The lid closes a slide-in battery pack for good; customers must not open it. Datum: the pack's nose end and underside, on its middle line, y toward the tail, mm.

- Tray: ABS, 27.8 wide and 64 long, walls 1, rim at z 10.6, open at the tail. From that opening a latch tongue 18 wide and 1 thick runs out to y 72; fingers lift it about 1 to free the pack and need something to pinch against.
- Notches in the tray reach its rim over two sockets: at z 9 they are 10.3 wide in the nose, and 8.7 wide in the left side (+x) at y 8.4, and they widen upward by 3 degrees a side. They must end up closed above z 9.
- Circuit board: top at z 9.6, edges 12.6 from the middle line, y 1.2 to 17.2. Nothing else holds it down.
- Bay: its roof is at z 11.75 with corners rounded 0.5, and the pack shouldn't rattle.

The cell below warms in use. Yearly need: 200,000.

Because it must never come off, the lid is ABS, which welds well, and is joined to the rim by ultrasound. A flat underside would touch the rim over its whole 1 mm width, and melt late and unevenly. So a bead 0.25 mm high and 0.5 mm wide at its root runs along the middle of the tray's walls, broken only at the tabs and the corners, and melts first. If all its melt stayed on the rim, it would hold the lid up by 0.06 mm, more than the play under the bay's roof, so the welder is set to press on until the top is at its drawn height. The lid is a flat 1 mm plate, and what hangs from it draws straight down: lips that sit 0.05 mm inside the tray's walls and press the board on to its seats, and tabs that fill the notches above the sockets.

At the tail a wall closes the case. Its slot lets the tongue rise 1.55 mm and then stops it, so a hard pinch can't bend it without limit. Above the tongue a ledge runs out to the same 72 mm, and thumb and finger close on the two.

The top is at 11.6 mm. Two small pads near the tail add 0.1 mm and leave only 0.05 mm under the bay's roof, where play would let the latch slip. The rest of the plate slides free. Long edges bevelled by 0.4 mm clear the bay's rounded corners. Twelve slots over the cell let heat out when the pack is outside the bay. In flight the roof, 0.15 mm above them, all but shuts them, and the heat must go through the pack's walls.

The part in CadQuery (millimetres):

```python
"""Battery lid. The pack's nose end lies at y = -21 and its underside at z = 13.05."""

import cadquery as cq

WALL = 1.0
DRAFT = 0.6
PCB_T = 0.8
SOCKET = (9.5, 7, 5.5)
PACK_W, PACK_Y, PACK_Z, PACK_NOSE, PACK_BEVEL, PACK_PAD = 27.8, (-21, 43), (13.05, 24.65), 0.7, 0.4, 0.1  # pads on the tail leave 0.05 under the bay's roof; with 0.05 under the pack, that is 0.1 of play at the latch
RAIL_X = (11.15, 12.15)
PACK_BOARD, PACK_BOARD_Y, PACK_BOARD_Z, USB_Y, USB_NOTCH = (25.2, 16), -11.8, 22.65, -12.6, (8.3, 3.2)
CELL_Y = 17
TONGUE_W = 18
TONGUE_Y = (35, 51)
GRIP = (1.5, 1.6)
TONGUE_STOP = 1.55
BEAD = (0.5, 0.25)  # width at its root, and height; it melts in the weld


def rib(x0, x1, y0, y1, root, tip, draft=DRAFT):
    """A block drawn from height root to height tip, narrowing by the draft."""
    return (
        cq.Workplane("XY", origin=((x0 + x1) / 2, (y0 + y1) / 2, root))
        .rect(x1 - x0, y1 - y0)
        .extrude(tip - root, taper=draft)
    )


def block(x0, x1, y0, y1, z0, z1):
    return cq.Workplane("XY", origin=(x0, y0, z0)).box(x1 - x0, y1 - y0, z1 - z0, centered=False)


def across(points, half, plane="YZ", origin=(0, 0, 0)):
    """A side view drawn out to both sides."""
    return cq.Workplane(plane, origin=origin).polyline(points).close().extrude(half, both=True)


def both(solid):
    """A feature of one side, with its twin on the other."""
    return solid.mirror("YZ", union=True)


def bead(middle):
    return [(middle - BEAD[0] / 2, rim), (middle + BEAD[0] / 2, rim), (middle, rim - BEAD[1])]


(bottom, top), (nose, tail), end, half = PACK_Z, PACK_Y, TONGUE_Y[1], PACK_W / 2
rim, face, edge = top - WALL, PACK_BOARD_Z - PCB_T, PACK_BOARD_Y + PACK_BOARD[1] / 2

lid = block(-half, half, nose, tail, rim, top).edges("|Z and <Y").fillet(1.2)
lid = lid.union(rib(-half, half, tail, tail + 1.3, top, bottom))
lid = lid.union(block(-half, half, tail - 1, tail + 0.5, rim, top))

# bevelled nose; the long edges are bevelled too, clear of the bay's round corners
lid = lid.cut(across([(nose, top), (nose + PACK_NOSE, top), (nose, top - PACK_BEVEL)], PACK_W))
lid = lid.cut(both(across([(half, top), (half - PACK_BEVEL, top), (half, top - PACK_BEVEL)], 60, "XZ")))

# the ledge that a finger pinches against the tongue, and the pads under the bay's roof
lid = lid.union(
    across(
        [
            (tail + 0.5, top),
            (end - GRIP[0], top),
            (end - GRIP[0] + 0.1, top + 1),
            (end - 0.4, top + 1),
            (end, top),
            (end - 0.1, top - 1.5),
            (tail + 0.5, top - 1.8),
        ],
        TONGUE_W / 2,
    )
)
lid = lid.union(
    both(
        across(
            [(tail - 7, top), (tail - 4, top + PACK_PAD), (tail, top + PACK_PAD), (tail + 0.3, top)],
            1,
            origin=(sum(RAIL_X) / 2, 0, 0),
        )
    )
)

# lips that locate it in the tray and hold the board down, and tabs that close the notches over the sockets
lid = (
    lid.union(both(block(half - WALL - 1, half - WALL - 0.05, 37.8, 42, rim - 1.5, rim)))
    .union(both(block(half - WALL - 1, half - WALL - 0.05, nose + 1.8, edge, PACK_BOARD_Z, rim)))
    .union(block(-SOCKET[0] / 2 - 0.25, SOCKET[0] / 2 + 0.25, nose + 0.05, nose + WALL + 0.1, face + 0.1, rim))
    .union(block(half - WALL - 0.1, half - 0.1, USB_Y - USB_NOTCH[0] / 2, USB_Y + USB_NOTCH[0] / 2, face + 0.1, rim))
)

# the weld's bead, along the middle of the tray's nose and side walls; it stops short of the corners
lid = lid.union(across(bead(nose + WALL / 2), half - WALL))
lid = lid.union(
    both(across(bead(half - WALL / 2), (tail - nose) / 2 - WALL, "XZ", origin=(0, (nose + tail) / 2, 0)))
)

lid = lid.cut(
    rib(-TONGUE_W / 2 - 0.4, TONGUE_W / 2 + 0.4, tail - 1, tail + 3, bottom, bottom + WALL + TONGUE_STOP)
)
lid = lid.cut(
    cq.Workplane("XY", origin=(0, CELL_Y, top))
    .rarray(7, 9, 3, 4)
    .slot2D(4, 1.4, 90)
    .extrude(-WALL)
)

result = lid
```
